A robot looks down at the crop with a camera on a plate, out beyond the end of a side arm. This part joins plate and arm. Distances run outward from the arm's end.

- Arm: 36 mm wide, with a flat top. Holes for M4 bolts on its centreline at -22 and -8 mm.
- Camera plate: 50 mm wide, beginning at +2 mm, its top level with the arm's. Holes for M4 bolts on the centreline at +42 and +57 mm.
- The space below both is taken by lamp and camera; above them it is free but for the lights' leads, each 1.6 mm thick. Near the arm these come up through two 5 mm holes in the plate, at +16.5 mm and 18 mm to either side of the centreline.
- The plate weighs about 0.1 kg with camera and lights, centred at +63 mm. The picture must not shake noticeably as the robot drives.
- Sun and dust, dry weather.
- One a year.

Arm and plate have level tops and free space above, so a flat bar laid over both is the simplest joint. Two bolts on each side keep it from turning.

Strength is no issue at 1 N of weight; stiffness decides. I make the bar 32 mm wide and 10 mm thick. Its edges reach 0.5 mm over the holes of the lights' leads, which leaves 4.5 mm for the leads to pass. As a cantilever from the arm's end it sags 1 × 63³ / (3 × 1,700 × 2,667) = 0.02 mm, which the camera will not notice.

It is printed lying flat in nylon powder. PA12 is tough enough for a knock from a branch, and a single piece needs no tool. The bar is 94 mm long, from -29 to +65 mm, which leaves 7 to 8 mm from the end holes' centres to the edges. The four holes are 4.5 mm, so small printing errors do not stop the bolts.

CAD program (CadQuery, mm):

```python
"""Camera link. The arm's end is at x = 280, and z = 0 lies on the tops of arm and plate."""

import cadquery as cq

CLEAR = {2.2: 2.5, 2.9: 3.2, 4: 4.5, 5: 5.5, 6: 6.6}  # clearance holes
CAMERA_LINK_XS, CAMERA_LINK_W, CAMERA_LINK_T, LINK_SCREW_XS = (251, 345), 32, 10, (258, 272, 322, 337)

result = (
    cq.Workplane("XY")
    .center(sum(CAMERA_LINK_XS) / 2, 0)
    .rect(CAMERA_LINK_XS[1] - CAMERA_LINK_XS[0], CAMERA_LINK_W)
    .extrude(CAMERA_LINK_T)
    .edges("|Z")
    .fillet(1)
    .cut(
        cq.Workplane("XY")
        .pushPoints([(x, 0) for x in LINK_SCREW_XS])
        .circle(CLEAR[4] / 2)
        .extrude(CAMERA_LINK_T)
    )
)
```
